- One half of the gearbox in a toy robot's foot; a cover closes it.
- Datum: the 2 mm drive axle, in the seam plane. Positions are (forward, up); depths run into this half, toward the robot's right in both feet.
- Three 2 × 16 mm gear pins, centred on the seam: (9.2, 2.5), (18.7, 2.5), (20.0, 11.9).
- Gears end at depth 1.5 mm on axle and first pin, 1.0 mm beyond the seam on the second, and 4.0 mm on the third, which is thrust this way. They are up to 14.7 mm across.
- The axle may leave by either half.
- Motor: upright, axis 20.0 forward, face 25.4 up; 25 mm long, 20.1 mm in diameter with flats 15.1 mm apart, front boss 6.1 mm. From its top stand a rear boss, 6.1 mm across and 1.5 mm high, and two 3 mm terminals, 13.3 mm apart fore and aft.
- The leg holds the box between posts at depth 8.95 mm, with 3.2 mm holes at (27, 0), (20, 43), (7, 25).
- The cover is held by three 2.6 × 8 mm tapping screws at (4.5, 15.5), (33.1, 7), (4.6, 41); its bosses take in 1.4 mm of each post.
- Worst torque at the axle: 0.065 N m, where the wheel's clutch slips; 106 rpm.
- 400,000 a year.

Tooth forces are small: 0.065 N m at the last wheel's 7 mm pitch radius is 9.3 N. Moulded ABS carries that, and the slow axle can run in a greased moulded hole without a bearing.

- **Depth:** 8.8 mm outside with a 1.05 mm wall, so the motor's flats have 0.2 mm to the floor.
- **Shafts:** each has a boss that ends just short of its gear. The second pin's boss therefore rises past the seam. Pin seats narrow to 2.05 mm at their ends, which locates the pins.
- **Axle hole:** 2.14 mm and open to the outside, so one box serves both feet.
- **Motor:** a bulkhead takes its face and boss, and a rib lies along the can. A window over the flat lets heat out.
- **Outside:** three 3 mm pegs enter the leg's posts.
- **Closing:** three posts take the cover's tapping screws.

All of it draws one way, so the mould needs no slides.

The part in build123d (millimetres):

```python
"""Gearbox case.

u runs backward, v up, and w from the seam into this half; the drive axle stands at (22, 12).
The last line mirrors the half, so that it lies below z = 0.
"""

import math
from functools import cache
from itertools import accumulate
from build123d import *

LEAD_IN = 0.35  # chamfer on spigots and on the mouths of holes
DRAFT = 1  # degrees
PIN_DRAFT, LAND = 0.5, 1.5  # bosses and cored holes, and the straight end of a pin's seat
PLAY = 0.15  # a side, between mouldings that nest
SKIRT = 3  # solids start this far past the seam, and are trimmed to it
CLEAR = 45  # a w that lies above every shell
PILOT_D, POST_D = 2.1, 5.2
SCREW_HOLE_D, WELL_D, WELL_BOSS_D, WELL_FLOOR = 2.9, 5.2, 7.4, 1.6
SPIGOT = 1.4  # a post's tip nests this deep in the boss that faces it
PEG_D = 3
DRIVE_AXLE = (22, 12)
GEARBOX_PEGS = [(-5, 12), (2, 55), (15, 37)]
MODULE = 0.5
PINION_TEETH = 10
WHEEL_TEETH = 28
GEAR_B = 2.2
OUTPUT_B = 2.8
PINION_B = 3.2
GEAR_LEVELS = (0, 2.8, 5.3)
GEAR_PLAY = 0.15
GEAR_CENTRES = MODULE * (PINION_TEETH + WHEEL_TEETH) / 2
TRAIN_TURNS = (165, 180, 98)  # the way from each shaft to the next, from the axle back to the crown
GEAR_PIN_D, GEAR_PIN_L, GEAR_HUB_D, GEAR_END = 2, 16, 4, 6.5
BOX_HALF, BOX_WALL = 8.8, 1.05
BOX = [(31.1, 2.9, 9), (31.1, 20, 5), (22, 31), (21, 56, 4), (13, 64.5), (-9.6, 64.5, 2.5), (-9.6, 33), (-14.7, 26, 4), (-14.7, 12, 4), (-4, 5.2, 4), (13, 5.2), (16, 2.9, 3)]
BOX_SCREWS = [((17.5, 27.5), -SPIGOT), ((-11.1, 19), -SPIGOT), ((17.4, 53), -SPIGOT)]
MOTOR_D = 20.1
MOTOR_L = 25
MOTOR_BOSS_D = 6.1
MOTOR_TAB_PITCH = 0.66 * MOTOR_D
MOTOR_VENT = (-7.5, 7.5, 2.5, 14.5, 2)  # a window to each flat of the can, from the motor's face
MOTOR_OVER_CROWN = 13.5
CROWN_BACK = 4
OUTPUT_HUB_L = OUTPUT_B / 2 + 0.1


def tan(degrees):
    return math.tan(math.radians(degrees))


def polar(centre, radius, degrees):
    return centre[0] + radius * math.cos(math.radians(degrees)), centre[1] + radius * math.sin(math.radians(degrees))


def shifted(outline, du, dv=0):
    return [(u + du, v + dv, *rest) for u, v, *rest in outline]


def rect(u0, u1, v0, v1, r=0):
    return [(u0, v0, r), (u1, v0, r), (u1, v1, r), (u0, v1, r)]


def corners(outline):
    """Each corner (u, v[, radius]) with the directions in which the outline reaches and leaves it."""
    points = [Vector(p[0], p[1]) for p in outline]
    for k, p in enumerate(points):
        yield p, (p - points[k - 1]).normalized(), (points[(k + 1) % len(points)] - p).normalized(), outline[k][2] if len(outline[k]) > 2 else 0


def inset(outline, d):
    """The outline with every side moved in by d."""
    hand = math.copysign(1, sum(a[0] * b[1] - a[1] * b[0] for a, b in zip(outline, outline[1:] + outline[:1])))
    moved = []
    for p, a, b, r in corners(outline):
        q = p + Vector(-a.Y - b.Y, a.X + b.X) * (hand * d / (1 + a.dot(b)))
        moved.append((q.X, q.Y, r and max(r - d * math.copysign(1, hand * a.cross(b).Z), 0.2)))
    return moved


def contour(outline, w=0):
    bends, up = [], Vector(0, 0, w)
    for p, a, b, r in corners(outline):
        half = math.radians(a.get_angle(b)) / 2
        bends.append([p - a * r * math.tan(half), p + (b - a).normalized() * r * (1 / math.cos(half) - 1), p + b * r * math.tan(half)] if r else [p])
    edges = []
    for bend, following in zip(bends, bends[1:] + bends[:1]):
        if len(bend) > 1:
            edges.append(Edge.make_three_point_arc(*(p + up for p in bend)))
        edges.append(Edge.make_line(bend[-1] + up, following[0] + up))
    return Wire(edges)


def tiers(*levels):
    """A faceted solid through (w, outline) levels."""
    return Solid.make_loft([contour(outline, w) for w, outline in levels], ruled=True)


def prism(outline, top=CLEAR, bevel=0, at=0, base=-SKIRT, draft=DRAFT):
    """A drafted extrusion that has its true outline at w = at."""
    levels = [(w, inset(outline, (w - at) * tan(draft))) for w in (base, top - bevel)]
    return tiers(*levels, (top, inset(levels[1][1], bevel))) if bevel else tiers(*levels)


def pit(outline, floor, top=CLEAR, draft=DRAFT):
    """A recess or a rib that widens upward from its outline at the floor."""
    return prism(outline, top, at=floor, base=floor, draft=-draft)


def rod(at, d, start, end, draft=PIN_DRAFT):
    """A round pin of diameter d at w = start, which narrows by draft toward w = end."""
    plane, length = Plane((*at, start), x_dir=(0.6, 0.8, 0), z_dir=(0, 0, end - start)), abs(end - start)
    return Solid.make_cone(d / 2, d / 2 - length * tan(draft), length, plane) if draft else Solid.make_cylinder(d / 2, length, plane)


def spun(profile, at=(0, 0)):
    """A profile of (radius, w) revolved about an upright axis."""
    return Pos(*at) * Solid.revolve(Face(Plane.XZ * contour(profile)), 360, Axis.Z)


def lying(profile):
    """A profile of (u, radius) revolved about the u axis, in the seam's plane."""
    return Solid.revolve(Face(Rot(X=-90) * contour(profile)), 360, Axis.X)


def beyond():
    """All that lies past a flat seam."""
    return Solid.make_box(400, 400, CLEAR, Plane((-200, -100, -CLEAR)))


def join(*solids):
    add(solids, clean=False)


def cut(*solids):
    add(solids, mode=Mode.SUBTRACT, clean=False)


def bore(at, d, mouth, floor, draft=PIN_DRAFT):
    """A cored hole of diameter d at its mouth, with a lead-in."""
    r = d / 2
    return spun([(0, mouth - 1), (r + LEAD_IN, mouth - 1), (r + LEAD_IN, mouth), (r, mouth + LEAD_IN), (r - (floor - mouth) * tan(draft), floor), (0, floor)], at)


def pin_seat(at, d, mouth, floor):
    """A cored hole that narrows to a straight land of diameter d, which locates a pin's end."""
    land = max(floor - LAND, mouth + LEAD_IN + 0.1)
    r = d / 2 + (land - mouth) * tan(1.2 * PIN_DRAFT)
    return spun([(0, mouth - 1), (r + LEAD_IN, mouth - 1), (r + LEAD_IN, mouth), (r, mouth + LEAD_IN), (d / 2, land), (d / 2, floor), (0, floor)], at)


def post(at, meet=-SPIGOT, hole=PILOT_D, d=POST_D):
    """A boss that hangs from the wall down to w = meet, cored for a screw, peg or pin."""
    r, nose = d / 2, LEAD_IN if hole == PILOT_D else 0.1
    return spun([(0, meet), (r - nose, meet), (r, meet + nose), (r + (CLEAR - meet) * tan(PIN_DRAFT), CLEAR), (0, CLEAR)], at).cut(bore(at, hole + 0.02, meet, CLEAR + 1))


def nest(at, meet=-SPIGOT):
    return bore(at, POST_D + PLAY + 0.1, 0.1 - meet - SPIGOT, -meet, 2 * DRAFT)


def well_boss(at, meet=-SPIGOT):
    """The boss that receives a post's tip, and on whose floor the screw's head bears."""
    face = -meet
    return rod(at, WELL_BOSS_D, face - SPIGOT + 0.1, CLEAR, -PIN_DRAFT).cut(nest(at, meet), rod(at, SCREW_HOLE_D, face - 1, face + WELL_FLOOR + 0.3, 0))


def well(at, meet=-SPIGOT):
    return rod(at, WELL_D, WELL_FLOOR - meet, CLEAR, -PIN_DRAFT)


def stock(at, reach):
    """Material past the seam, for a boss that stands proud of it."""
    return rod(at, WELL_BOSS_D + 1, -0.2, -abs(reach) - SPIGOT - 1, 0)


def screwed_outside(screws, posts):
    """For the outside of a half: stock for proud bosses, and the wells if it takes the screws' heads."""
    join(*(stock(at, meet) for at, meet in screws if (meet < 0) == posts))
    if not posts:
        cut(*(well(*screw) for screw in screws))


def screwed_inside(screws, posts):
    if not posts:
        join(*(nest(*screw) for screw in screws if screw[1] == -SPIGOT))
    cut(*((post if posts else well_boss)(*screw) for screw in screws))


def shell(form):
    """A moulding: its outer form, less the room inside it and all that lies past its seam."""
    outside, inside = form
    with BuildPart() as piece:
        join(outside)
        cut(inside)
    return piece.part


def upright(profile):
    """A profile of (v, radius) revolved about the v axis."""
    return Rot(Z=90) * lying(profile)


def shafts():
    """The axle, the two compound gears' pins and the crown gear's."""
    return list(accumulate(TRAIN_TURNS, lambda at, turn: polar(at, GEAR_CENTRES, turn), initial=DRIVE_AXLE))


def motor_face():
    u, v = shafts()[3]
    return u, v + MOTOR_OVER_CROWN


def gear_ends():
    """How far each shaft's bosses stand from the middle, on the crown's side and on the other. The teeth thrust the crown onto its boss."""
    ends = [(OUTPUT_HUB_L, OUTPUT_HUB_L), *((PINION_B + GEAR_B / 2 - w, w + GEAR_B / 2) for w in GEAR_LEVELS[1:])]
    return [*((a + GEAR_PLAY, b + GEAR_PLAY) for a, b in ends), (CROWN_BACK + 0.02, GEAR_END + GEAR_PLAY)]


@cache
def gearbox_form(cover):
    floor = BOX_HALF - BOX_WALL
    u, v = motor_face()
    with BuildPart() as outside:
        join(prism(BOX, BOX_HALF, bevel=1.8))
        join(*(spun([(0, floor), (PEG_D / 2, floor), (PEG_D / 2, BOX_HALF + 2.4), (PEG_D / 2 - 0.5, BOX_HALF + 3), (0, BOX_HALF + 3)], at) for at in GEARBOX_PEGS))
        join(*(stock(at, 3) for at in shafts()[2:3] if not cover))
        screwed_outside(BOX_SCREWS, not cover)
    with BuildPart() as inside:
        join(beyond(), prism(inset(BOX, BOX_WALL), floor, bevel=1))
        screwed_inside(BOX_SCREWS, not cover)
        for k, (at, ends) in enumerate(zip(shafts(), gear_ends())):
            cut(rod(at, GEAR_HUB_D, ends[cover], CLEAR, -PIN_DRAFT))
            join(pin_seat(at, GEAR_PIN_D + (0.05 if k else 0.14), ends[cover], GEAR_PIN_L / 2 + 0.1 if k else BOX_HALF + 0.1))
        # The motor's cradle: a bulkhead at its face, and a rib along one side of its can
        cut(pit(rect(u - 12, u + 12, v - 1.4, v - 0.2), 0.1, draft=PIN_DRAFT), pit(rect(u + MOTOR_D / 2 + 0.1, u + MOTOR_D / 2 + 1.2, v - 1, v + 12), 0.1, draft=PIN_DRAFT))
        join(Pos(u) * upright(rect(v - 2, v + MOTOR_L + 3, 0, MOTOR_BOSS_D / 2 + 0.05)), prism(shifted(rect(*MOTOR_VENT), u, v), BOX_HALF + 1, at=floor, base=floor - 1))
        join(*(prism(rect(u + side * MOTOR_TAB_PITCH / 2 - 1, u + side * MOTOR_TAB_PITCH / 2 + 1, v + MOTOR_L - 1, v + MOTOR_L + 3), 1.6) for side in (1, -1)))
    return outside.part, inside.part


result = mirror(shell(gearbox_form(False)), Plane.XY)
```
